A drone's propeller and its motor bell turn on this shaft, which must keep them from lifting off. With depths taken from the propeller's seat on top of the bell, the bell has an 8 mm bore from 0 to 8.5 mm, two 8 × 16 × 5 mm ball bearings sit at 9 to 14 and 35 to 40 mm, and 0.5 mm shims lie over the upper one, against the bell, and under the lower one. The propeller's hub is centred above the seat by its 10 mm hole, and a controller leaves room down to 50 mm. Lift reaches 105 N at 6,200 rpm, while the driving torque goes from bell to propeller directly. The motor is open to rain and spray. Yearly need: 12,000.

Lift has to pass from the bell into the bearings without relying on a press fit. So the shaft has a head, 2 mm high, on top of the bell, and a clip under the lower shim. The head is 9.96 mm across and also centres the propeller's hub.

The clip is a standard 0.7 mm one in a groove 6 mm in diameter. There 105 N on 28 mm² is under 4 MPa. The groove's upper face stands at 40.5 mm depth, level with the shim, and the shaft ends 2 mm below it.

In the bell the diameter is 8.03 mm, a firm press. Below, it is 8.00 mm, so the bearings' inner rings are a push fit, size on size.

The motor is wet and the bearing seats must not fret, so I use 420 stainless steel. It is turned with grinding stock, hardened, and ground on its seats.

The model, in build123d:

```python
"""Rotor shaft. The head carries the lift and centres the hub; the clip's groove lies under the lower bearing.
z points up and the propeller's seat is at z = 52, so a depth is 52 - z."""

from build123d import *

COLUMN_Z = (12, 43)
SHAFT_D = 8
SHAFT_END, SHAFT_PRESS, SHAFT_HEAD, PILOT_R, PILOT_PLAY = 9.5, 0.03, 2, 5, 0.04
SHIM_T, CIRCLIP_T, CIRCLIP_GROOVE = 0.5, 0.7, 6  # DIN 6799
BELL_Z = COLUMN_Z[1] + SHIM_T
BELL_TOP = 52
Z = Vector(0, 0, 1)
CUT = Mode.SUBTRACT


def oblong(x0, x1, y0, y1):
    return [(x0, y0), (x1, y0), (x1, y1), (x0, y1)]


def turned(profile, at=(0, 0, 0), along=Z):
    """A closed profile (radius, height) revolved about a line."""
    plane = Plane(at, z_dir=along)
    return Solid.revolve(plane * Face(Wire.make_polygon([(r, 0, z) for r, z in profile])), 360, Axis(at, along))


def spindle(steps, at=(0, 0, 0), along=Z):
    """A solid of revolution through steps (radius, height)."""
    return turned([(0, steps[0][1]), *steps, (0, steps[-1][1])], at, along)


LEAD_IN = 0.3
GROOVE_TOP = COLUMN_Z[0] - SHIM_T
GROOVE_W = CIRCLIP_T + 0.05

r, tight = SHAFT_D / 2, (SHAFT_D + SHAFT_PRESS) / 2
with BuildPart() as shaft:
    add(spindle([(r - LEAD_IN, SHAFT_END), (r, SHAFT_END + LEAD_IN), (r, COLUMN_Z[1]), (tight, BELL_Z), (tight, BELL_TOP), (PILOT_R - PILOT_PLAY / 2, BELL_TOP), (PILOT_R - PILOT_PLAY / 2, BELL_TOP + SHAFT_HEAD)]))
    add(turned(oblong(CIRCLIP_GROOVE / 2, r + 1, GROOVE_TOP - GROOVE_W, GROOVE_TOP)), mode=CUT)

result = shaft.part
```
